Please design the hollow motor shaft of a robot joint. It turns at 3,000 rpm and carries about 2 N m. Distances are from its reducer end, in mm:

- 0 to 9: reducer's input, bore 24, with a flat 11.42 from the axis that ends at 8.4; the rest of the bore is round
- 10 to 14: rubber lip seal for a 25 shaft
- 17 to 24 and 55 to 62: ball bearings, bore 25
- 29 to 49: magnet rotor, bore 28.06, bonded on
- 65.5 to 78: brake disc, same bore and flat as the input
- 78 to 81: encoder ring, bore 24, held by a radial set screw

A fixed-length tube, 18 outside, runs through the shaft and turns a hundred times slower; a thin bush between them fills the last 6 mm. Grease lies on one side of the seal, the motor on the other. A year's need is 180.

The diameters step up from both ends to the middle, so each part goes on from its own side: 23.98 mm for reducer input and brake, 25.01 for the bearings, which are pressed on, and 28 under the rotor. The 28 mm length runs from 24 to 55 mm, and its two shoulders locate the bearings.

The bore is 19 mm, which clears the 18 mm tube by 0.5 all round and leaves room for the bush. The wall is still 2.5 mm at the ends; 2 N m there is about 1 MPa of shear.

I turn it from 42CrMo4 because the lip rubs at 3.9 m/s and would wear a groove in soft steel. This steel can be hardened locally under the seal, and the track is then ground together with the bearing seats.

One flat at each end, 11.4 mm from the axis, drives the reducer and the brake without a keyway, which the thin wall could not take. It leaves 1.9 mm over the bore. The encoder's set screw bears on the same flat.

CAD program (OpenSCAD, mm):

```openscad
// Large rotor shaft. Its reducer end lies at z = -34, and z runs from there toward the brake.

$fn = 96;
eps = 0.01;

SLIP = 0.04;

gear_back = -22;
wave_h = 9;
shaft = 25;
shaft_bore = 19;
shoulder = 28;
bearing_w = 7;
bearing_z = -17;
sleeve_end = 21;
brake_h = 13;

WAVE_GAP = 0.5;
FLAT = 0.6;
RING_H = 3;

wave_z = gear_back - 3 - wave_h;
brake_z = sleeve_end + bearing_w + WAVE_GAP + 2;
shaft_end = brake_z + brake_h + 0.5 + RING_H;

shaft_flat = (shaft - 1) / 2 - FLAT;
seat = shaft + 0.01;  // k5
end = shaft - 1 - SLIP / 2;
step = wave_z + wave_h;
a = bearing_z + bearing_w;
b = sleeve_end;

module half_section() {
    polygon([
        [shaft_bore / 2, wave_z],
        [end / 2 - 0.3, wave_z],
        [end / 2, wave_z + 0.3],
        [end / 2, step],
        [seat / 2 - 0.2, step],
        [seat / 2, step + 0.2],
        [seat / 2, a],
        [shoulder / 2 - 0.3, a],
        [shoulder / 2, a + 0.3],
        [shoulder / 2, b - 0.3],
        [shoulder / 2 - 0.3, b],
        [seat / 2, b],
        [seat / 2, brake_z - 0.2],
        [seat / 2 - 0.2, brake_z],
        [end / 2, brake_z],
        [end / 2, shaft_end - 0.2],
        [end / 2 - 0.2, shaft_end],
        [shaft_bore / 2, shaft_end]
    ]);
}

// Cuts a flat on the +x side from z0 to z1.
module flat(z0, z1) {
    translate([shaft_flat, -shaft, z0])
        cube([shaft - shaft_flat, 2 * shaft, z1 - z0]);
}

difference() {
    rotate_extrude() half_section();

    // The flats that drive the wave generator and the brake disc.
    flat(wave_z - eps, wave_z + wave_h - 0.5);
    flat(brake_z + 0.5, shaft_end + eps);
}
```
